Design the link between a soldering iron's air slide and the curved guide on which the iron is leant. Datum: raised tip at x=z=0, with y toward the back, in mm.
- Air slide: 14 wide, x=13 to 27, back face y=16, two M3 threads at x=20, z=150 and 170.
- Guide: its front face is at y=22. A groove 12 wide and 2.5 deep runs in it, on a radius of 220 about (0, −20). Its round ends are centred 4° right and 34° left of upright, and are the stops as the iron leans from 0 to 30° to the left. The tip should shift less than 0.5 when the angle is reset.
- Two M6 bolts come forward through the guide, on that radius at ±2.5°; their ends reach y=16.
- Hose stay: flat foot on the plane y=16, M4 screws from the front at x=−27, z=195 and 205.

It bears 0.7 kg, the hose's pull and 25 N from the slide, near 60 °C. 300 yearly.

Slide and guide leave 6 mm between them, so the body is a 6 mm plate. A tongue stands 2 mm out of its back and runs in the groove. I mill both from one piece of 6061, as a separate key would add its own play.

The tongue is 11.96 mm wide and spans ±4°, about 31 mm between end centres. With 0.04 mm of play the tip can swing 0.04 × 220 / 31 = 0.3 mm either way. From one side to the other that is 0.6, over the 0.5 asked, so the carrier should be pushed to the same side each time before it is clamped. The M6 threads run through tongue and plate and so get 8 mm. They end flush at y=16, just beside the slide.

A narrow tail, 16 mm wide, reaches down behind the slide to its two M3 screws. These are countersunk from the back, since that face slides on the guide. At the top the plate widens to the left as far as x=−35, with two M4 threads for the hose stay, so the hose leans with the iron.

CAD program (CadQuery, mm):

```python
"""Slide carrier. Its tongue runs in the arc's groove."""

import math
import cadquery as cq

CLEAR = {2.5: 2.9, 3: 3.4, 4: 4.5, 5: 5.5, 6: 6.6, 8: 9}
ARC_R = 220
ARC_T = 6
ARC_BOLTS = (-2.5, 2.5)
TONGUE = (-4, 4)
TONGUE_W = 12
TONGUE_H = 2
TONGUE_PLAY = 0.04
SLIDE_X = (13, 27)
SLIDE_W = 32
SLIDE_STROKE = 20
SLIDE_SCREWS = (150, 170)
CARRIER_HEAD = (189, 211)
STAY_X = (-35, -15, 10)
STAY_SCREWS = [(-27, 195), (-27, 205)]


def polar(r, angle):
    return r * math.cos(math.radians(angle)), r * math.sin(math.radians(angle))


def on_arc(angle, r=ARC_R):
    """From the tip as it is drawn in, a point on the arc about the lowered tip, leaning left by that angle."""
    x, z = polar(r, 90 + angle)
    return x, z - SLIDE_STROKE


def arc_slot(workplane, angles, width):
    inner, outer = ARC_R - width / 2, ARC_R + width / 2
    start, end = angles
    middle = (start + end) / 2
    return (
        workplane.moveTo(*on_arc(start, outer))
        .threePointArc(on_arc(middle, outer), on_arc(end, outer))
        .tangentArcPoint(on_arc(end, inner), relative=False)
        .threePointArc(on_arc(middle, inner), on_arc(start, inner))
        .tangentArcPoint(on_arc(start, outer), relative=False)
        .close()
    )


SLIDE_MID, SLIDE_BACK = sum(SLIDE_X) / 2, SLIDE_W / 2

left, right, (low, high) = SLIDE_X[0] - 1, SLIDE_X[1] + 1, CARRIER_HEAD
back = SLIDE_BACK + ARC_T

tongue = arc_slot(cq.Workplane("XZ", origin=(0, back, 0)), TONGUE, TONGUE_W - TONGUE_PLAY).extrude(-TONGUE_H)

carrier = (
    cq.Workplane("XZ", origin=(0, SLIDE_BACK, 0))
    .polyline([(left, 142), (right, 142), (right, high), (STAY_X[0], high), (STAY_X[0], low), (left, low)])
    .close()
    .extrude(-ARC_T)
    .edges("|Y")
    .fillet(3)
    .union(tongue)
    .pushPoints([on_arc(a) for a in ARC_BOLTS])
    .hole(6)
    .pushPoints(STAY_SCREWS)
    .hole(4)
)

# Holes for ISO 10642 screws
carrier = (
    carrier.copyWorkplane(cq.Workplane("ZX", origin=(0, back, 0)))
    .pushPoints([(z, SLIDE_MID) for z in SLIDE_SCREWS])
    .cskHole(CLEAR[3], 2.24 * 3, 90)
)

result = carrier
```
